In a walking exoskeleton this piece joins the hip crank to the thigh tube, and lets the thigh swing outward for wheelchair transfers. Datum: hip axis on the tube's centreline; x forward, y outward, z up.

- Hinge: 10 mm pin, 36 mm long, along x at z −50. The crank's tongue, 18 mm (x) by 14 (y), reaches 30 mm below it and widens to 22 mm (x) at the crank's shoulders, 13.5 mm above it. Between 18 and 4 mm below the pin it thickens from 14 to 23 mm (y).
- Travel: 0 to 60 degrees outward, with stops at both ends.
- Thigh tube: 20 mm, top at z −108. A clamp half on its outer side has M5 holes at x ±15, z −115 and −133. An M5 stop screw, 12 mm long and threaded into the link, enters from inboard at z −116.
- Thigh support: face at y −36, M5 holes at x ±8, z −98 and −134.
- Latch lever: 6 mm thick, on a 4 mm pin at y 14, z −78; its spring is 5.4 mm across.
- Load: 240 Nm folding the thigh inward.
- 200 a year.

The 240 Nm must not reach the latch, so the closed stop has to be solid metal. I mill the link from 7075, with a slot of 18.2 mm for the tongue and a web across its outer side. The tongue bears on the web about 25 mm below the pin with 9.5 kN. The latch's slot runs through the web and leaves 11.7 × 7.7 mm to bear on, so that is about 105 MPa.

The cheeks are 7.3 mm thick at the pin. Their upper flats are cut at 60 degrees, so they land squarely on the crank's shoulders when the thigh is fully out.

The foot is half of the tube's socket. Its split face lies 0.5 mm short of the centreline, so the clamp half grips the tube before the faces meet. From the socket back to the support's face the body stays solid, because the whole moment passes there, and an 8.5 mm hole rounds the socket's root. A 6.6 mm hole leads a key to the stop screw. A slot of 6.3 mm houses the latch, with a 5.8 mm well for its spring.

The part in build123d (millimetres):

```python
"""Swing link. Shut, its web lies on the crank's tongue; swung out, the flats of its cheeks meet the crank's shoulders. Its foot is one half of the thigh tube's socket."""

import math
from build123d import *

SWING_OUT = 60


def pairs(*spots):
    return [(k * u, *rest) for u, *rest in spots for k in (1, -1)]


def polar(radius, angle, centre=(0, 0)):
    return centre[0] + radius * math.cos(math.radians(angle)), centre[1] + radius * math.sin(math.radians(angle))


def turned(angle, *spots):
    c, s = polar(1, angle)
    return [(u * c - v * s, u * s + v * c, *rest) for u, v, *rest in spots]


DOWEL = {d: d - 0.02 for d in (4, 5, 8, 10)}
TUBE_D = 20
SWING_Z = -50
SOCKET_Z = (-140, -108)
TWIST_DOG = -116
SOCKET_HALF = 21
SOCKET_GAP = 0.5
SOCKET_SCREWS = pairs((15, -115), (15, -133))
DOG_SEAT = -18
RELIEF_AT = (SOCKET_GAP, -106)
RELIEF_D = 8.5
TONGUE = (9, 7, 30)
SWING_SHOULDER = 13.5
FORK_FLOOR = -84.5
TONGUE_FLARE = (2, 5.5)  # how far and over what length the tongue's root widens
LATCH_AT = (14, -78)
LATCH_T = 6
LATCH_SEAT = (-1, -105)
SUPPORT_Y = -36
SUPPORT_SCREWS = pairs((8, -98), (8, -134))
PITCH = {2: 0.4, 2.5: 0.45, 3: 0.5, 4: 0.7, 5: 0.8, 6: 1, 8: 1.25, 12: 1, 18: 1}
WAYS = {"+x": (1, 0, 0), "-x": (-1, 0, 0), "+y": (0, 1, 0), "-y": (0, -1, 0), "+z": (0, 0, 1), "-z": (0, 0, -1)}


def about(u, v, radius):
    """In an outline: an arc about this centre."""
    return u, v, radius, "centre"


def tangent(first, second):
    """The direction of the line from one circle (centre, radius; negative turns right) to the next."""
    (p, r), (q, s) = first, second
    return (q - p) / complex(math.sqrt(max(abs(q - p) ** 2 - (s - r) ** 2, 0)), s - r)


def outline(*corners):
    """A closed sketch through corners (u, v) or (u, v, radius)."""
    spots = [complex(c[0], c[1]) for c in corners]
    sense = math.copysign(1, sum((a.conjugate() * b).imag for a, b in zip(spots, spots[1:] + spots[:1])))
    rough, circles = [(s, sense * c[2] if len(c) == 4 else 0) for s, c in zip(spots, corners)], []
    for k, corner in enumerate(corners):
        radius = corner[2] if len(corner) > 2 else 0
        if len(corner) == 4 or not radius:
            circles.append(rough[k])
            continue
        a, b = tangent(rough[k - 1], rough[k]), tangent(rough[k], rough[(k + 1) % len(spots)])
        turn = math.atan2((b / a).imag, (b / a).real)
        radius = math.copysign(radius, turn)
        circles.append((spots[k] + a / abs(a) * radius * (1j - math.tan(turn / 2)), radius))
    lines = []
    for (p, r), (q, s) in zip(circles, circles[1:] + circles[:1]):
        way = tangent((p, r), (q, s))
        lines.append([(w.real, w.imag) for w in (p - 1j * way * r, q - 1j * way * s, way)])
    with BuildSketch() as sketch:
        with BuildLine():
            for (start, end, way), following in zip(lines, lines[1:] + lines[:1]):
                Line(start, end)
                if math.dist(end, following[0]) > 1e-6:
                    TangentArc(end, following[0], tangent=way)
        make_face()
    return sketch.sketch


def box(u0, u1, v0, v1, radius=0):
    return outline((u0, v0, radius), (u1, v0, radius), (u1, v1, radius), (u0, v1, radius))


def discs(d, *spots):
    with BuildSketch() as sketch:
        with Locations(*(spots or [(0, 0)])):
            Circle(d / 2)
    return sketch.sketch


def slot(width, a, b):
    return outline(about(*a, width / 2), about(*b, width / 2))


def point(axis, level, u, v):
    return {"x": (level, u, v), "y": (u, level, v), "z": (u, v, level)}[axis[-1]]


def plane(axis, level):
    return {"x": Plane.YZ.offset(level), "y": Plane.XZ.offset(-level), "z": Plane.XY.offset(level)}[axis]


def facing(face, level, u=0, v=0):
    """A place on the face that looks this way, with its z pointing out."""
    return Plane(point(face, level, u, v), (0, 1, 0) if face[1] == "x" else (1, 0, 0), WAYS[face]).location


def pad(axis, start, end, sketch, mode=Mode.ADD, on=Location()):
    way = Vector(WAYS["+" + axis]) * (end - start)
    extrude(on * plane(axis, start).location * sketch, way.length, dir=(on * Pos(way)).position - on.position, mode=mode)


def pocket(axis, start, end, sketch, on=Location()):
    pad(axis, start, end, sketch, Mode.SUBTRACT, on)


def spin(profile, mode=Mode.ADD, places=(Location(),)):
    """Revolves a profile of (diameter, z) or (diameter, z, radius) about z, at each place."""
    solid = revolve(Plane.XZ * outline(*[(d / 2, *rest) for d, *rest in profile]), Axis.Z, mode=Mode.PRIVATE)
    add([place * solid for place in places], mode=mode)


def drill(face, level, spots, d, depth, sink=0, on=Location()):
    """Holes from the face that looks this way; sink is the diameter of a countersink or lead-in."""
    mouth = [(d, (d - sink) / 2), (sink, 0)] if sink else [(d, 0)]
    spin([(0, -depth), (d, -depth), *mouth, (0, 0)], Mode.SUBTRACT, [on * facing(face, level, *s) for s in spots])


def tap(face, level, spots, d, depth, on=Location(), core=None, sink=0):
    """Blind threads, or reamed holes, with the drilled hole running on beneath."""
    core, below = core or d - PITCH[d], depth + 3 * PITCH.get(d, 0.5)
    mouth = [(d, (d - sink) / 2), (sink, 0)] if sink else [(d, 0)]
    spin([(0, -below - 0.18 * core), (core, -below), (core, -depth), (d, -depth), *mouth, (0, 0)], Mode.SUBTRACT, [on * facing(face, level, *s) for s in spots])


(low, high), (wide, thick, _) = SOCKET_Z, TONGUE
flat = [(y, SWING_Z + z, r) for y, z, r in turned(-SWING_OUT, (6, SWING_SHOULDER, 2), (14.5, SWING_SHOULDER, 2))]
back = [(-12, -91, 8.5), (SUPPORT_Y, -91, 2), (SUPPORT_Y, low, 2)]  # solid from the socket to the thigh support
with BuildPart() as p:
    pad("x", -SOCKET_HALF, SOCKET_HALF, outline(about(0, SWING_Z, 11.5), *back, (14, low, 2), (14, -90.5, 12), (19, -82, 12), *reversed(flat)))
    for face, k in (("+x", 1), ("-x", -1)):
        pocket("x", k * 18, k * SOCKET_HALF, box(-40, 40, high, 0))
        drill(face, k * SOCKET_HALF, [RELIEF_AT], RELIEF_D, 14)
    pocket("z", low, high, box(-30, 30, -SOCKET_GAP, 20) + discs(TUBE_D))
    pocket("y", -20, thick, box(-wide - 0.1, wide + 0.1, FORK_FLOOR, 0, 5.2))
    pocket("y", thick, 20, box(-wide - 0.1, wide + 0.1, -71.5, 0, 3.2))
    for y, room in ((-20, wide + 1.7), (10, wide + TONGUE_FLARE[0] + 1.3)):  # the cheeks and their flats clear the tongue's root
        pocket("y", y, 20, box(-room, room, SWING_Z - 12, 0, 5.2))
    pocket("y", SUPPORT_Y, 20, slot(LATCH_T + 0.3, (0, -60), (0, -93.4)))
    drill("+x", 18, [(0, SWING_Z)], DOWEL[10], 36, sink=10.8)
    drill("+x", 18, [LATCH_AT], DOWEL[4], 36)
    drill("+z", -90, [(0, LATCH_SEAT[0])], 5.8, -90 - LATCH_SEAT[1])
    drill("-y", SUPPORT_Y, [(0, TWIST_DOG)], 6.6, DOG_SEAT - SUPPORT_Y)
    drill("-y", DOG_SEAT, [(0, TWIST_DOG)], 5, 10)
    tap("+y", -SOCKET_GAP, SOCKET_SCREWS, 5, 12.5)
    tap("-y", SUPPORT_Y, SUPPORT_SCREWS, 5, 13)

result = p.part
```
